- Holds a ball bearing at its height above a plate, on an upright pin. A lock nut on top clamps the whole stack.
- The plate's top face is the datum. The bearing's inner ring must rest at 14.1 mm.
- Pin: 5.98 mm across.
- Bearing: inner ring 6 mm bore and 8.2 mm outside. The outer ring begins at 8.3 mm, has a 15 mm flange level with the inner ring's face, and turns.
- The bearing carries 120 N sideways, in any direction.
- Four a year, for a dry laboratory.

Only the inner ring may be touched, and the turning ring starts 0.05 mm outside it. So the spacer ends in a nose 8 mm across and 1 mm high, which stays within the 8.2 mm ring and keeps the body 1 mm below the flange.

Below the nose the body is 12 mm across. The wider foot spreads the clamping force on the plate and steadies the pin against the side load. A 0.3 mm bevel at the foot keeps a burr from lifting it.

The bore is 6.1 mm. It slips over the pin with 0.12 mm of play, since the end faces do the work and not the bore. I turn it from 303 stainless steel, which cuts cleanly and doesn't rust against the bearing, then ream it and face it to 14.1 mm.

The part in CadQuery (millimetres):

```python
"""Anchor spacer."""

import cadquery as cq

LEAD_IN = 0.3
SHEET_T = 6  # the floor's steel sheet; the Z_ heights count from its underside
BASE_H = 55
BAR_T = 8
PIN_D = 6
NOSE_D, NOSE_H = 8, 1  # the step that bears on an inner ring alone
FLANGE_T = 1.1
SPACER_D, SPACER_H = 12, 4
PLATE_T = 5
Z_BAR = SHEET_T + BASE_H
Z_BAR_TOP = Z_BAR + BAR_T
Z_PLATE = Z_BAR_TOP + FLANGE_T + SPACER_H
Z_TOP = Z_PLATE + PLATE_T
Z_EYE = Z_TOP + SPACER_H  # underside of the bearing; the top face of the plate under the spacer is Z_BAR_TOP
ANCHOR_SPACER_H = Z_EYE - Z_BAR_TOP


def revolved(outline):
    """A turned body from its (radius, z) outline."""
    return cq.Workplane("XZ").polyline(outline).close().revolve(360, (0, 0), (0, 1))


RUNNING_BORE = PIN_D + 0.1
height = ANCHOR_SPACER_H

r = RUNNING_BORE / 2

result = revolved([
    (r, 0),
    (SPACER_D / 2 - LEAD_IN, 0),
    (SPACER_D / 2, LEAD_IN),
    (SPACER_D / 2, height - NOSE_H),
    (NOSE_D / 2, height - NOSE_H),
    (NOSE_D / 2, height),
    (r, height),
])
```
